Grease flung off a turntable's drive pinion should not drop on the gearbox below, and no finger should reach the teeth from underneath. A sheet guard already stands round the pinion. It lacks a bottom.

Use the pinion's axis as datum, with the table on the -x side. On the +x side the guard is a half circle, 132 across inside and made of 2 mm sheet; the new part closes it below. Below its teeth the pinion has a round boss, 80 across, which turns at up to 3.4 rpm and passes through this floor. On the table's side a fixed pan already reaches under the pinion and ends at x = 0.

For service the guard is drawn off toward +x, floor included, while the pinion stays on its shaft. The pinion also shifts slightly when its backlash is set. Plan for 60 a year.

A full ring would be trapped by the pinion's boss when the guard is drawn off. The floor is therefore half a ring, cut straight at x = 0, where the pan takes over.

Its outer edge is 132 across and fits the inside of the guard, so it can be welded round the curve. The inner edge is 88 across. That leaves 4 round the 80 boss, enough for the small shift when backlash is set and too narrow for a finger.

The sheet is 2 thick, the same as the guard. Equal thickness makes the thin seam easier to weld without burning through, and nothing heavier than grease rests on it.

It is laser cut from DC01 with no bends or holes, then welded in and painted together with the guard.

CAD program (build123d, mm):

```python
"""Guard floor. Closes the guard round the output shaft"""

from build123d import *

GUARD_R = 68
GUARD_T = 2
GUARD_GAP = 4
PINION_BOSS_D = 80
Z = Vector(0, 0, 1)
ORIGIN = (0, 0, 0)
ADD = Mode.ADD
CUT = Mode.SUBTRACT


def both(size):
    return (-size / 2, size / 2)


def outline(points, plane=Plane.XY, radius=0):
    with BuildSketch(plane) as sketch:
        Polygon(*[p[:2] for p in points], align=None)
        if radius:
            fillet(sketch.vertices(), radius)
    return sketch.sketch


def rounded(points, plane=Plane.XY):
    """An outline whose corners may have a radius as their third number."""
    with BuildSketch(plane) as sketch:
        Polygon(*[p[:2] for p in points], align=None)
        for x, y, *radius in points:
            if radius:
                fillet(sketch.vertices().sort_by_distance((x, y, 0))[0], *radius)
    return sketch.sketch


def slab(points, thickness, plane=Plane.XY, radius=0, mode=ADD):
    extrude(outline(points, plane, radius), thickness, dir=plane.z_dir, mode=mode)


def block(xs, ys, zs, radius=0, mode=ADD):
    """A box between limits, with its upright edges rounded."""
    slab([(xs[0], ys[0]), (xs[1], ys[0]), (xs[1], ys[1]), (xs[0], ys[1])], zs[1] - zs[0], Plane.XY.offset(zs[0]), radius, mode)


def turned(profile, point=ORIGIN, along=Z, mode=ADD):
    """Revolves a profile of (diameter, height) corners, rounded where they have a third number."""
    frame = Plane(origin=point, z_dir=along)
    section = rounded([(d / 2, *rest) for d, *rest in profile], Plane(origin=point, x_dir=frame.x_dir, z_dir=-frame.y_dir))
    return revolve(section, Axis(point, along), mode=mode)


def make_ring(bore, outside, height):
    """A flat ring that stands on z = 0."""
    with BuildPart() as ring:
        turned([(bore, 0), (outside, 0), (outside, height), (bore, height)])
    return ring.part


with BuildPart() as floor:
    add(make_ring(PINION_BOSS_D + 2 * GUARD_GAP, 2 * (GUARD_R - GUARD_T), GUARD_T))
    block((-GUARD_R, 0), both(2 * GUARD_R), (0, GUARD_T), mode=CUT)

result = floor.part
```
